This is the base of the robot's lamp section, 200 a year. Axis at the origin, front -y.

Below, it stands on four posts with 11 mm spigots, 2.5 mm long, at (±142, -95) and (±150, 85), bolted M6 from above through washers 17 mm across and 3 mm thick, which span the post holes. A 1.2 mm steel wall, outer radius 265, rises from its rim. Nine M6 pillars stand on it: five for the tower at radius 143, every 72 degrees from the front, and four at radius 234, 54 degrees either side of front and rear, for the deck that closes the section on top. A 21 × 49 mm duct passes at (0, 138).

It carries five ballasts (M3, 164 apart along y, centred at y -20, x every 48), an 80 mm fan at (-194, 20) on a 71.5 mm square, a speaker at (194, 20) on a 53 mm square, and a circuit board (x -80, 5, 80; y 173, 233).

The ballasts shed about 45 W. A knock on the tower brings 100 N m. Hands reach under the front edge.

Nearly everything here is a hole in a flat disc, so it is one laser-cut blank of 3 mm steel, 530 mm across. The wall stands on its rim and is welded all round, which stiffens the edge; the coat follows the weld.

The post holes are 11.6 mm, so the spigots locate the section while it is lowered. Each post stands 51 to 73 mm from its nearest tower pillar, so much of the load crosses only a short stretch of sheet. The front pillar is 150 mm from its posts, and the bending there is still to be tested.

The ballasts' holes are tapped M3 in the plate, and board and speaker get pressed-in standoffs. The fan draws air through nine slots, about 2,400 mm² in all. Fifteen slots of 50 mm at the front let it out through 3,300 mm², so the outlet does not throttle it. Every slot is 4.5 mm wide, too narrow for a finger.

The lower rim has a 0.5 mm chamfer for the hands.

CAD program (CadQuery, mm):

```python
"""Drum floor. The wall stands on its rim."""

from math import cos, radians, sin, sqrt
import cadquery as cq

BODY_R = 265
CLEAR = {3: 3.4, 4: 4.5, 5: 5.5, 6: 6.6, 8: 9, 10: 11}
STANDOFF_D = {3: 4.2, 4: 7.1}  # self-clinching standoffs and their holes
PLATE = 3
PLATE_EDGE = 0.5
LAMP_BOARD_Y = 203
LAMP_BOARD_SCREWS = tuple((x, y) for x in (-80, 5, 80) for y in (-30, 30))
SLOT_POSTS = ((142, -95), (-142, -95), (150, 85), (-150, 85))  # with the deck off, all four bolts are free, and the lamp module lifts off whole
SPIGOT_HOLE = 11.6
DUCT = (21, 49)
DUCT_Y = 138
DUCT_PLAY = 1.2
DECK_SCREW_R = 234
DECK_SCREW_BEARINGS = (54, 126, 234, 306)
BALLAST_Y = -20
BALLAST_PITCH = 48
BALLAST_SCREW_PITCH = 164
BALLAST_X = tuple(BALLAST_PITCH * k for k in range(-2, 3))
FAN_AT = (-194, 20)
FAN_PITCH = 71.5
FAN_BORE = 76.4
SPEAKER_AT = (194, 20)
SPEAKER_PITCH = 53
SPEAKER_CONE_R = 29
VENT_W, VENT_PITCH, OUTLET_Y, OUTLET_L, OUTLET_SLOTS = 4.5, 8, -205, 50, 15
ROD_R = 143
RODS = 5
ROD_BEARINGS = tuple(360 / RODS * k for k in range(RODS))


def polar(r, bearing):
    return (r * sin(radians(bearing)), -r * cos(radians(bearing)))


def grid(pitches, centre=(0, 0)):
    """The corners of a rectangle of holes; a pitch of 0 gives a pair."""
    xs, ys = (sorted({-p / 2, p / 2}) for p in pitches)
    return [(centre[0] + x, centre[1] + y) for x in xs for y in ys]


def grille(plate, centre, d):
    """Slots that fill a circle, cut through the plate."""
    count = int((d / 2 - VENT_W) / VENT_PITCH)
    for k in range(-count, count + 1):
        length = round(2 * sqrt((d / 2) ** 2 - (k * VENT_PITCH) ** 2))
        plate = (
            plate.pushPoints([(centre[0] + k * VENT_PITCH, centre[1])])
            .slot2D(length, VENT_W, 90)
            .cutThruAll()
        )
    return plate


LAMP_BOARD_HOLES = [(x, LAMP_BOARD_Y + y) for x, y in LAMP_BOARD_SCREWS]
ROD_HOLES = [polar(ROD_R, a) for a in ROD_BEARINGS]
DECK_HOLES = [polar(DECK_SCREW_R, a) for a in DECK_SCREW_BEARINGS]
BALLAST_HOLES = [p for x in BALLAST_X for p in grid((0, BALLAST_SCREW_PITCH), (x, BALLAST_Y))]
FAN_HOLES = grid((FAN_PITCH, FAN_PITCH), FAN_AT)
SPEAKER_HOLES = grid((SPEAKER_PITCH, SPEAKER_PITCH), SPEAKER_AT)

duct = (
    cq.Workplane("XY", origin=(0, DUCT_Y, 0))
    .box(DUCT[0] + DUCT_PLAY, DUCT[1] + DUCT_PLAY, PLATE, centered=(True, True, False))
    .edges("|Z")
    .fillet(4)
)

floor = (
    cq.Workplane("XY")
    .circle(BODY_R)
    .extrude(PLATE)
    .edges("<Z")
    .chamfer(PLATE_EDGE)
    .cut(duct)
    .faces(">Z")
    .workplane(origin=(0, 0, PLATE))
    .pushPoints(SLOT_POSTS)
    .hole(SPIGOT_HOLE)
    .pushPoints(ROD_HOLES + DECK_HOLES)
    .hole(CLEAR[6])
    .pushPoints(BALLAST_HOLES)
    .hole(3)
    .pushPoints(FAN_HOLES)
    .hole(CLEAR[4])
    .pushPoints(LAMP_BOARD_HOLES + SPEAKER_HOLES)
    .hole(STANDOFF_D[3])
)
floor = grille(floor, FAN_AT, FAN_BORE - 2)
floor = grille(floor, SPEAKER_AT, 2 * SPEAKER_CONE_R)
floor = (
    floor.center(0, OUTLET_Y)
    .rarray(VENT_PITCH, 1, OUTLET_SLOTS, 1)
    .slot2D(OUTLET_L, VENT_W, 90)
    .cutThruAll()
)

result = floor
```
